A user's air hoses enter a robot's forearm from the side and must cross a sealed belt room on their way to the tool. They need a passage of at least 36 mm that keeps coolant out of that room, IP67.

Measured outward from the face of the inner wall, on the passage's axis:

- Inner wall: 8 mm thick, with a 44 mm H7 hole.
- Outer cover: 46.4 mm hole from 31 to 39.5 mm, then 47 mm to its outer surface at 41 mm.
- The cover comes off for belt changes while the passage stays in place. The cover's distance from the wall varies by a few tenths.
- Hoses are pulled through by hand and must not be cut.
- 400 a year; the outer end is seen.

The cover must lift off freely, so the tube is fixed to the inner wall and only slides in the cover. It is turned from aluminium tube and painted, with the pressed seat and the O-ring's groove masked: 0.05 mm of paint would make the seat 0.1 mm larger.

The inner end is 44.06 mm across over 8 mm and presses into the wall, flush with its far side. The step up to 46 mm stops it at the right depth. Coolant reaches this end too, through the open passage, so the seat is coated with anaerobic retaining compound before it is pressed in; a dry press fit can leak along the turning marks.

At the cover an O-ring seals on the hole's wall, so small shifts of the cover along the axis do not matter. Its groove is 43.2 mm across and 2.8 mm wide, from 33.5 to 36.3 mm. That leaves (46.4 − 43.2)/2 = 1.6 mm for a 2 mm cord, a squeeze of 20%.

The bore is 40 mm, with 3 mm of wall, or 1.6 mm under the groove. The tube ends at 40.5 mm, half a millimetre below the cover's surface, where knocks miss it. A 1.5 mm chamfer at the mouth spares the hoses.

The part in OpenSCAD (millimetres):

```openscad
// Hose tube.

$fn = 96;

LEAD_IN = 0.5;

DRIVE_FIT = 0.06;
HOSE_TUBE = [40, 46];
HOSE_BORE = HOSE_TUBE[0] / 2;
HOSE_R = HOSE_TUBE[1] / 2;
SPIGOT_R = HOSE_R - 1 + DRIVE_FIT / 2;
BOTTOM = -8;
TOP = 40.5;
BORE_CHAMFER = 1.5;
HOSE_PROFILE = [
    [HOSE_BORE, BOTTOM + LEAD_IN],
    [HOSE_BORE + LEAD_IN, BOTTOM],
    [SPIGOT_R - LEAD_IN, BOTTOM],
    [SPIGOT_R, BOTTOM + LEAD_IN],
    [SPIGOT_R, 0],
    [HOSE_R, 0],
    [HOSE_R, TOP - LEAD_IN],
    [HOSE_R - LEAD_IN, TOP],
    [HOSE_BORE + BORE_CHAMFER, TOP],
    [HOSE_BORE, TOP - BORE_CHAMFER]
];
HOSE_GROOVE = [43.2, 33.5, 36.3];  // diameter, start, end

// Half the section of a ring.
module ring(bore, d, start, end) {
    translate([bore / 2, start])
        square([(d - bore) / 2, end - start]);
}

rotate_extrude()
    difference() {
        polygon(HOSE_PROFILE);
        ring(HOSE_GROOVE[0], HOSE_TUBE[1] + 1, HOSE_GROOVE[1], HOSE_GROOVE[2]);
    }
```
